The front of a laboratory cabinet has a flat face of 3 mm aluminium 5052, and this part forms the return along its two sides and top. With the datum on the bench, at mid-width on the face's front, the face spans 1,040 mm and runs from 288.5 to 1,145 mm up, with 60 mm upper corners. The side covers begin 31.5 mm back. Up to 1,072 mm the face stops 12 mm short of both side edges, and a light strip, 8 mm deep from the front, fills the gap; its lamp is bonded inside this part. On the right, an 8 mm lock-release shaft ends just inside, 22 mm back and 814 mm up, and must be reached with a key. The surface is painted and wiped; 40 a year are needed.

One continuous strip gives the visible corners no seams. It is 2 mm 5052, the face's own alloy, so the two weld well and are painted together. Laser cutting and rolling need no tool of their own. The strip unrolls to about 2 × 796.5 + 920 + π × 59 = 2,700 mm, so it calls for a 3 m sheet.

Both upper corners are rolled to 60 mm outside, to follow the face. The strip runs from 3 to 31 mm back: it butts against the rear of the face and leaves 0.5 mm to the side covers, so that either can come off alone.

Up to 1,072 mm its front edge is cut back to 8 mm, which makes room for the light strips. Above that it returns to the face for welding. With that weld alone each side would hang free for 783.5 mm, and 1 N outward at its foot would bend the bare 23 × 2 mm leg by some 150 mm. The lamp stiffens it but doesn't hold it to the face. So each side has three gussets of 2 mm 5052, 24 mm wide and 25 mm deep, at 310, 550 and 790 mm up, welded to the rear of the face and the inside of the strip. The longest free length is then 281 mm, and 1 N at its middle bends the bare leg by less than 0.5 mm. A 12 mm square notch in each gusset clears the 10 × 6 mm lamp and leaves 2 mm beside it. The lamp slides up from the foot, clear of its adhesive, and is then pressed outward onto the strip, before the light strip goes in. A 9 mm hole in line with the release shaft lets the key in.

CAD program (build123d, mm):

```python
"""Surround rim."""

from functools import cache
from build123d import *

RIGHT, BACK, UP = Vector(1, 0, 0), Vector(0, 1, 0), Vector(0, 0, 1)
LEFT = -RIGHT
SIDES = (-1, 1)
HALF = 520
TOP = 1145
CORNER = 60
FACE, RIM, RIM_DEPTH, SPLIT_Z, SEAM = 3, 2, 31, 288, 0.5
LIGHT_D = 8
LIGHT_TOP = 1072
GUSSET, GUSSET_NOTCH, GUSSET_Z = (24, 25, 2), 12, (310, 550, 790)  # width, depth, thickness; the notch lets the lamp pass
LOCK_AT = (438, 4, 814)
LOCK_SCREWS = (22, 18)
RELEASE_AT = (LOCK_SCREWS[0], LOCK_AT[2])
RELEASE_HOLE = 9


def mid(span):
    return (span[0] + span[1]) / 2


def size(span):
    return span[1] - span[0]


def about(middle, width):
    return middle - width / 2, middle + width / 2


def block(xs, ys, zs, mode=Mode.ADD):
    with Locations((mid(xs), mid(ys), mid(zs))):
        Box(abs(size(xs)), abs(size(ys)), abs(size(zs)), mode=mode)


def spot(x=0, y=0, z=0, axis=UP, across=None):
    """A place whose z points along axis and whose x points across."""
    return Location(Plane((x, y, z), across or (RIGHT if abs(axis.X) < 0.5 else BACK), axis))


def rod(d, start, way, length, mode=Mode.ADD):
    with Locations(spot(*start, way)):
        Cylinder(d / 2, length, align=(Align.CENTER, Align.CENTER, Align.MIN), mode=mode)


BORES = []


def bore(d, start, way, length):
    BORES.append((d, Vector(start), way, length))
    rod(d, start, way, length, Mode.SUBTRACT)


def outline(*corners):
    """A sketch through the corners (u, v), or (u, v, radius) where one is rounded."""
    turn = sum(a[0] * b[1] - b[0] * a[1] for a, b in zip(corners, corners[1:] + corners[:1]))
    with BuildSketch(mode=Mode.PRIVATE) as s:
        Polygon(*[c[:2] for c in corners[::1 if turn > 0 else -1]], align=None)
        for c in corners:
            if len(c) > 2 and c[2]:
                fillet(s.vertices().sort_by_distance((c[0], c[1], 0))[0], c[2])
    return s.sketch


def folded(t, *corners):
    """The section of a bent sheet: one face runs through the corners (u, v, inside radius), the metal lies to its left."""
    points = [Vector(*c[:2]) for c in corners]
    ways = [(b - a).normalized() for a, b in zip(points, points[1:])]
    near, far = [], []
    for c, point, a, b in zip(corners, points, ways[:1] + ways, ways + ways[-1:]):
        across = point + UP.cross(a + b) * (t / (1 + a.dot(b)))
        r, left = c[2] if len(c) > 2 else 0, a.cross(b).Z > 0
        near.append((point.X, point.Y, r and r + t * left))
        far.append((across.X, across.Y, r and r + t * (not left)))
    return outline(*near, *reversed(far))


def along_y(sketch, ys, mode=Mode.ADD):
    """Extrudes a sketch in x and z."""
    extrude(Plane.XZ.offset(-ys[0]) * sketch, size(ys), dir=BACK, mode=mode)


@cache
def make_surround_rim():
    with BuildPart() as p:
        along_y(folded(RIM, (HALF, SPLIT_Z + SEAM), (HALF, TOP, CORNER - RIM), (-HALF, TOP, CORNER - RIM), (-HALF, SPLIT_Z + SEAM)), (FACE, RIM_DEPTH))
        block(about(0, 2 * HALF), (0, LIGHT_D), (SPLIT_Z, LIGHT_TOP), Mode.SUBTRACT)
        wall, (width, depth, thickness) = HALF - RIM, GUSSET
        for s in SIDES:
            for z in GUSSET_Z:  # welded to the strip and to the rear of the face
                block((s * (wall - width), s * (wall - GUSSET_NOTCH)), (FACE, FACE + depth), about(z, thickness))
                block((s * (wall - width), s * wall), (FACE + GUSSET_NOTCH, FACE + depth), about(z, thickness))
        bore(RELEASE_HOLE, (HALF, *RELEASE_AT), LEFT, RIM)
    return p.part


result = make_surround_rim()
```
